How softly an air cylinder's piston lands is set by a screw that throttles the escaping air, one at each end of the cylinder, so 4,800 a year. From the block's side face inward, its hole has a circlip ending at 1.7 mm, an 8 mm bore down to 9.5 mm, an M6 thread to 17 mm, a 5 mm drilling, and a 2.5 mm orifice whose rim lies 23 mm deep; the air arrives in the drilling at 19 mm. The screw must shut the orifice fully, adjust finely with a small screwdriver, keep its setting, seal with a 5.5 × 1.5 O-ring at 7 bar and stay below the circlip.

Set 2.5 mm below the face, the needle is 22 mm long and its point stands in the orifice. The last 4 mm taper from 3.5 to 1 mm, slim enough for the gap to change slowly with each turn. Screwing it in by about 0.9 mm shuts the orifice. The head has 1.5 mm before it meets the bottom of its bore, so it never stops the needle first; a thread relief under the head allows that travel.

The 7.9 mm head carries the O-ring in a groove 5.6 mm across, squeezed by a fifth in the 8 mm bore. That seals, and its friction keeps the setting, so no lock nut is needed. Between thread and taper the stem is only 3.5 mm thick, to let air pass round it in the 5 mm drilling.

It is turned from C360 brass, point outward, in one chucking, then slotted 1 mm wide.

The model, in CadQuery:

```python
"""Cushion needle. z = 0 is the slotted top; the O-ring in its head seals it and keeps its setting."""

import cadquery as cq

M6 = (6, 1, 5)
NEEDLE_BORE = 8
NEEDLE_HEAD = 5.5
NEEDLE_SHANK = 12.5
NEEDLE_STEM = 18
NEEDLE_L = 22
NEEDLE_RELIEF_D, NEEDLE_RELIEF = 4.6, 1.5                   # the needle can be screwed down onto its seat
NEEDLE_D, NEEDLE_EDGE = NEEDLE_BORE - 0.1, 0.3
NEEDLE_STEM_D, NEEDLE_TIP_D, NEEDLE_GROOVE, NEEDLE_SLOT = 3.5, 1, (5.6, 2.4, 2), (1, 1.3)


def section(*points):
    """Half section (radius, z) of a round piece."""
    return cq.Workplane("XZ").polyline(points).close()


def groove(diameter, start, width, to):
    """Half section of a groove, from its floor to the diameter where it opens."""
    return section((diameter / 2, start), (to / 2, start), (to / 2, start + width), (diameter / 2, start + width))


head, thread, stem = NEEDLE_D / 2, M6[0] / 2, NEEDLE_STEM_D / 2
diameter, start, width = NEEDLE_GROOVE
needle = (
    section((0, 0), (head, 0), (head, NEEDLE_EDGE - NEEDLE_HEAD), (head - NEEDLE_EDGE, -NEEDLE_HEAD), (thread, -NEEDLE_HEAD),
            (thread, 0.7 - NEEDLE_SHANK), (thread - 0.7, -NEEDLE_SHANK), (stem, -NEEDLE_SHANK), (stem, -NEEDLE_STEM),
            (NEEDLE_TIP_D / 2, -NEEDLE_L), (0, -NEEDLE_L))
    .revolve(360, (0, 0, 0), (0, 1, 0))
    .cut(groove(diameter, -start - width, width, NEEDLE_BORE).revolve(360, (0, 0, 0), (0, 1, 0)))
    .cut(groove(NEEDLE_RELIEF_D, -NEEDLE_HEAD - NEEDLE_RELIEF, NEEDLE_RELIEF, NEEDLE_BORE).revolve(360, (0, 0, 0), (0, 1, 0)))
    .cut(cq.Workplane("XY").rect(2 * NEEDLE_BORE, NEEDLE_SLOT[0]).extrude(-NEEDLE_SLOT[1]))
)

result = needle
```
